- Supports a wing's tubular spar on the wing's thin under skin, so that lift reaches the tube through foam above and below it. Three to a wing, 12,000 a year.
- Datum: distance y from the aircraft's centre line.
- Spar: 14 mm outside, straight, from y = 55 to 680. Its axis is 16 mm above the skin's inner face. Glued to both.
- A motor mount crosses the spar from y = 275 to 325.
- Leads cross under the spar between y = 80 and 95.
- The channel below the spar is 14 mm wide.
- Load: 44 N of lift a wing.
- Weight matters; the pieces go in from below before the skin closes the wing.

Outboard of the motor mount there are 355 mm of spar to support. Two lengths of 177 mm fill that, and a third fits inboard, from y = 98 to 275, clear of the crossing leads. One mould then makes all six.

Bead foam is the natural choice: it is as soft as the skin it rests on, so it spreads the load. The strip is 8 mm wide, which leaves 3 mm on each side in the channel for placing it. Three strips give 3 × 177 × 8 = 4,250 mm², and the full 44 N over that is only 0.01 MPa.

The top is a hollow of 7.05 mm radius that seats the tube with a film of glue. It makes the strip 9 mm high in the middle and 10 mm at its edges. The underside is flat for the skin. The section is constant, and the mould parts just below the hollow, so the piece lifts out freely.

CAD program (CadQuery, mm):

```python
"""Spar cradle. Here y is up from the spar's axis, and z runs along the wing from one end of the piece."""

import cadquery as cq

BOOM_SEAM = 64
WING_BASE = BOOM_SEAM
UNDER_SKIN = 2
WEB, CRADLE_LENGTH = 8, 177  # the spar lies in a web of the top skin and on cradles on the under skin
SPAR_Z = 82
SPAR_D = 14

high = SPAR_Z - WING_BASE - UNDER_SKIN
spar = cq.Workplane("XY").circle(SPAR_D / 2 + 0.05).extrude(CRADLE_LENGTH)
cradle = (
    cq.Workplane("XY")
    .center(0, -high / 2)
    .rect(WEB, high)
    .extrude(CRADLE_LENGTH)
    .cut(spar)
)

result = cradle
```
